- What a magnetic catch holds on a cabinet door. 100 a year.
- Datum: the inside of the door's side wall, 0.8 mm steel, and that wall's free edge.
- The catch stands on the cabinet. With the door shut, its pole face is parallel to the door's face and lies 24 mm in from the free edge. The poles cover 11 to 22 mm from the side wall and are 31 mm high.
- The catch's body, 8 to 25 mm from the wall and 60 high, lies between the pole face and the free edge; keep out of there.
- Pull: 20 N. It is also the door's stop, so it takes the push of a door of about 8 kg.
- It stays on the side wall for good.

The magnet needs a flat steel face, and the thin side wall needs the load spread. An angle of DC01 does both: plain steel holds the magnet and welds to the door.

It is 2 mm thick and 50 mm high, with one bend. The leg in front of the poles reaches 26 mm from the wall, so it covers them with 4 mm to spare, and about 9 mm above and below. That allows for a door that hangs a little off. The other leg lies along the wall for 20 mm, away from the catch, and is welded there.

The catch's 20 N acts about 17 mm from the wall. That is 0.34 N m on a section modulus of 50 × 2² / 6 = 33 mm³, or about 10 MPa. The rest of the thickness is for the door's slam, which I can't put a figure to yet.

CAD program (CadQuery, mm):

```python
"""Door strike. x = 0 is the inside of the door's side wall, and the strike reaches toward -x.
y = 0 is the catch's pole face, 24 in from the wall's free edge, and y runs away from the catch; z = 0 is at mid-height."""

import cadquery as cq

SHEET_T = 2
STRIKE = (26, 20, 50)

long, high, wide = STRIKE
strike = (
    cq.Workplane("XY")
    .polyline([
        (-long, 0), (0, 0), (0, high),
        (-SHEET_T, high), (-SHEET_T, SHEET_T), (-long, SHEET_T),
    ])
    .close()
    .extrude(wide / 2, both=True)
    .edges(cq.selectors.NearestToPointSelector((-SHEET_T, SHEET_T, 0)))
    .fillet(SHEET_T)
    .edges("|Z and >X and <Y")
    .fillet(2 * SHEET_T)
)

result = strike
```
